- Centres a removable steel tool plate on a robot's tool flange.
- Datum: the face where plate and flange meet, z = 0, z toward the tool.
- Flange: recess Ø80 H7, 8 mm deep below the datum.
- Plate: 20 mm thick, bored Ø80 right through.
- The plate's outer face must offer the tool the same recess again, Ø80 and 8 mm deep.
- The ring stays in the plate when the plate comes off, and leaves the flange by hand.
- Screws carry the 130 kg load by friction; the ring only locates.
- Workshop air with splashed water.
- One for each robot, 1,500 a year.

One ring has to grip one bore and slide in another of the same nominal size, so it has two ground diameters. In the plate it is 80.08 mm and pressed in. In the flange it is 79.985 mm and slides.

That second size is ground after pressing. The plate is the stiffer of the two and takes only a quarter of the 0.08 mm, so the ring closes by some 0.06 mm, and the short spigot follows most of the way. Ground to 79.985 mm beforehand, it would end with about 0.07 mm of play instead of 0.015. So the spigot is turned to 80.2 mm, and ground to 79.985 mm with the ring in the plate, true to the plate's free recess. The program draws it at this finished size. The wheel may stop 0.5 mm short of the plate's face, for the flange's recess has a 0.8 mm chamfer at its mouth. The spigot is then greased, since grinding bares the steel.

The pressed part is 12 mm long. That leaves 20 − 12 = 8 mm of the plate's bore free, which is the recess the tool needs. The spigot is 7 mm long, 1 mm less than the flange's recess, so the plate seats on its face and not on the ring.

It is turned from C45 tube, whose 66 mm bore stays as it comes, since nothing fits inside. The wall is 7 mm. If the ring took up all the press fit, it would see 0.08 / 80 x 210,000 = 210 MPa, which this steel bears. Chamfers lead it into both bores, and blackening slows rust without spoiling the fits.

CAD program (build123d, mm):

```python
"""Centring ring."""

from build123d import *

LEAD_IN = 0.8  # chamfer at the mouth of a seat and on turned edges
FIRM = 0.08  # a pressed ring is so much over its bore
SLIDE = 0.015  # a sliding spigot is so much under its bore


def outline(points):
    """A polygon; a third number rounds that corner."""
    with BuildSketch() as sketch:
        with BuildLine():
            Polyline(*[p[:2] for p in points], close=True)
        make_face()
        for p in points:
            if len(p) > 2:
                fillet(sketch.vertices().sort_by_distance((*p[:2], 0))[0], p[2])
    return sketch.sketch


def turned(profile, frame=Location()):
    """A profile of (radius, height) turned about the frame's z."""
    with BuildPart() as part:
        revolve(Plane.XZ * outline(profile), Axis.Z)
    return part.part.moved(frame)


def stepped(outside, inside=()):
    """The profile of a lathe piece from its steps (diameter, from, to) outside and inside, with every free edge chamfered."""
    loop = [(d / 2, z) for d, low, high in outside for z in (low, high)]
    loop += [(d / 2, z) for d, low, high in inside[::-1] for z in (high, low)] or [(0, loop[-1][1]), (0, loop[0][1])]
    profile = []
    for before, here, after in zip(loop[-1:] + loop, loop, loop[1:] + loop[:1]):
        a, b = Vector(*before) - Vector(*here), Vector(*after) - Vector(*here)
        if here[0] and b.cross(a).Z > 0 and min(a.length, b.length) > 2.2 * LEAD_IN:
            profile += [(here[0] + v.X, here[1] + v.Y) for v in (a.normalized() * LEAD_IN, b.normalized() * LEAD_IN)]
        else:
            profile.append(here)
    return profile


TOOL_RECESS = (80, 8)  # H7
TOOL_PLATE = (180, 20, 12)  # square, thickness, corner radius. Steel: 9.5 are left under the screws' heads, for 48 kN each and 2700 N m by friction
RING_SEATS = (TOOL_RECESS[0] - SLIDE, TOOL_RECESS[0] + FIRM)  # the spigot as finished: turned to 80.2, and ground with the ring in the plate, for the press closes it
CENTRING_RING = stepped([(RING_SEATS[0], 1 - TOOL_RECESS[1], 0), (RING_SEATS[1], 0, TOOL_PLATE[1] - TOOL_RECESS[1])], [(66, 1 - TOOL_RECESS[1], TOOL_PLATE[1] - TOOL_RECESS[1])])  # the plate's spigot

with BuildPart() as part:
    add(turned(CENTRING_RING))

result = part.part
```
